- Carries one or two swinging feed-roller arms, and their air cylinders, under a moulder's beam.
- Datum: the arms' common pivot axis, which runs front to back, and the beam's front face.
- Beam: a steel tube, 110 mm deep and 134 mm high; its underside is 112 mm above the pivot.
- Arm knuckles: 40 mm round on a 20 mm pin; together they fill from 47 mm in front of the beam's face to 11 mm behind it. The arms rise 13°.
- The arms' bearing tubes pass 39 mm to each side of the pivot. The rollers end 67 mm in front of the beam's face.
- Cylinder brackets: flat backs 80 mm apart, 42 mm in front of the beam's face, each with two M6 screws 205 and 227 mm above the pivot.
- A guard bracket: two M5 screws on the front, 58 and 73 mm up.
- Load per arm: 754 N up from the cylinder, 960 N up in all, centred up to 155 mm in front of the beam's face.
- Yearly need: 1,440.

The wood pushes up well in front of the beam, so the hanger must resist tipping as well as lift. It bolts to the beam's front and has a ledge that reaches 27 mm back under the tube. The ledge takes the upward push directly. Two M10 screws come through the beam. With two arms, 1,920 N × 169 mm over the lower screw's 95 mm lever is 3.4 kN, light for M10.

The ears are 18 and 16 mm thick with a 58 mm gap for the knuckles. This wide grip steadies the pin against rollers that overhang it. Both ears are bored 20 mm in one pass, so the pin stays in line. A set screw in the rear ear holds it.

The ears are about 42 mm wide, which clears the bearing tubes. Above them the body widens to 80 mm for the cylinder brackets.

That shape, four a machine, suits sand-cast iron. The mould parts through the pivot, and the fork's gap is cast and then milled clean.

CAD program (FreeCAD, mm):

```python
"""Hanger. Origin on the pivot's axis, 270 in front of the beam's front face; y runs to the rear, z up."""

import math
import FreeCAD as App
import Part
from FreeCAD import Vector

UP = Vector(0, 0, 1)
LEFT = Vector(-1, 0, 0)
RIGHT = Vector(1, 0, 0)
FORE = Vector(0, -1, 0)
AFT = Vector(0, 1, 0)
PITCH = {3: 0.5, 4: 0.7, 5: 0.8, 6: 1, 8: 1.25, 10: 1.5, 12: 1.75, 16: 2, 20: 2.5}
PLAY = 0.04  # of a running fit, off the shaft
DRAFT = 1.1
CAST_STOCK = 3
CAST_FILLET = 5

FENCE_Y = 205
BEAM_Y = (270, 380)
BEAM_Z = (1062, 1196)
BEAM_W = BEAM_Y[1] - BEAM_Y[0]
HANGER_W = 80
HANGER_TOP = 240
PIVOT_Z = 950
PIVOT_D = 20
ARM_Y = (207, 297)
FORK_T = 16
FORK_Y = (ARM_Y[0] + FORK_T, ARM_Y[1] - FORK_T)
FORK_DEPTH = 34
CYLINDER_EYE = (76, 213)
CYLINDER_Y = 228

# Screws: d, length, grip, way, places
HANGER_BOLTS = (10, 130, BEAM_W, FORE, [Vector(0, BEAM_Y[0], z - PIVOT_Z) for z in (1095, 1150)])
PIVOT_SCREW_D = 8
PIVOT_SCREW_TIP = Vector(0, ARM_Y[1] - FORK_T / 2, -(PIVOT_D - PLAY) / 2)
GUARD_ARM_SCREWS = (5, 20, 10, AFT, [Vector(0, FENCE_Y, z - PIVOT_Z) for z in (1008, 1023)])


def outline(corners):
    """A closed face through (point, radius), with an arc at each rounded corner."""
    bends = []
    for i, (point, radius) in enumerate(corners):
        if not radius:
            bends.append((point,))
            continue
        a = (corners[i - 1][0] - point).normalize()
        b = (corners[(i + 1) % len(corners)][0] - point).normalize()
        half = a.getAngle(b) / 2
        reach = radius / math.tan(half)
        middle = point + (a + b).normalize() * (radius / math.sin(half) - radius)
        bends.append((point + a * reach, middle, point + b * reach))
    edges = []
    for i, bend in enumerate(bends):
        edges.append(Part.LineSegment(bends[i - 1][-1], bend[0]).toShape())
        if len(bend) == 3:
            edges.append(Part.Arc(*bend).toShape())
    return Part.Face(Part.Wire(edges))


def tapped(d, length, grip, way, places):
    depth = length - grip + 2 * PITCH[d]
    return [Part.makeCylinder(d / 2, depth, p, way) for p in places]


def clevis_screws(side):
    places = [Vector(side * HANGER_W / 2, CYLINDER_Y, CYLINDER_EYE[1] + z) for z in (-8, 14)]
    return (6, 12, 3, LEFT if side > 0 else RIGHT, places)


def hanger_form():
    """The casting's outline, trimmed to its milled front and sides; ledge, gap and holes are cut later. The mould parts across the beam, through the pivot."""
    stock, half = CAST_STOCK + 1, HANGER_W / 2 + CAST_STOCK
    slope = math.tan(math.radians(DRAFT))

    # seen from the front
    flank = [
        (21, -21, 20),
        (21, 10, 3),
        (29, 12, 3),
        (half - stock, 96, CAST_FILLET),
        (half, 99, 0),
        (half, HANGER_TOP - half * slope, 0),
    ]
    points = flank + [(0, HANGER_TOP, 0)] + [(-x, z, r) for x, z, r in reversed(flank)]
    front = outline([(Vector(x, FENCE_Y - stock, z), r) for x, z, r in points])
    front = front.extrude(AFT * (ARM_Y[1] + 5 - FENCE_Y + stock))

    # seen from above
    side = HANGER_W / 2
    back = ARM_Y[1] - side * slope
    points = [(-side, FENCE_Y), (side, FENCE_Y), (side, back), (0, ARM_Y[1]), (-side, back), (-side, FENCE_Y)]
    plan = Part.Face(Part.makePolygon([Vector(x, y, -25) for x, y in points]))
    return front.common(plan.extrude(UP * (HANGER_TOP + 5 + 25)))


def hanger_gap():
    (near, far), x = FORK_Y, -HANGER_W / 2 - 1
    corners = [(near, -40), (far, -40), (far, FORK_DEPTH), (near, FORK_DEPTH)]
    return outline([(Vector(x, y, z), 10) for y, z in corners]).extrude(RIGHT * (HANGER_W + 2))


hanger = hanger_form()
ledge = BEAM_Z[0] - PIVOT_Z
hanger = hanger.cut(Part.makeBox(
    HANGER_W + 2, ARM_Y[1] + 5 - BEAM_Y[0], HANGER_TOP + 5 - ledge,
    Vector(-HANGER_W / 2 - 1, BEAM_Y[0], ledge)))
hanger = hanger.cut(hanger_gap())
hanger = hanger.cut(Part.makeCylinder(PIVOT_D / 2, ARM_Y[1] - FENCE_Y + 2, Vector(0, FENCE_Y - 1, 0), AFT))
for screws in (HANGER_BOLTS, GUARD_ARM_SCREWS, clevis_screws(1), clevis_screws(-1)):
    for hole in tapped(*screws):
        hanger = hanger.cut(hole)

# The hole of the set screw, through the wall
hanger = hanger.cut(Part.makeCylinder(
    PIVOT_SCREW_D / 2, 12 + PIVOT_SCREW_D / 4, PIVOT_SCREW_TIP - UP * 12, UP))

result = hanger.removeSplitter()
Part.show(result)
```
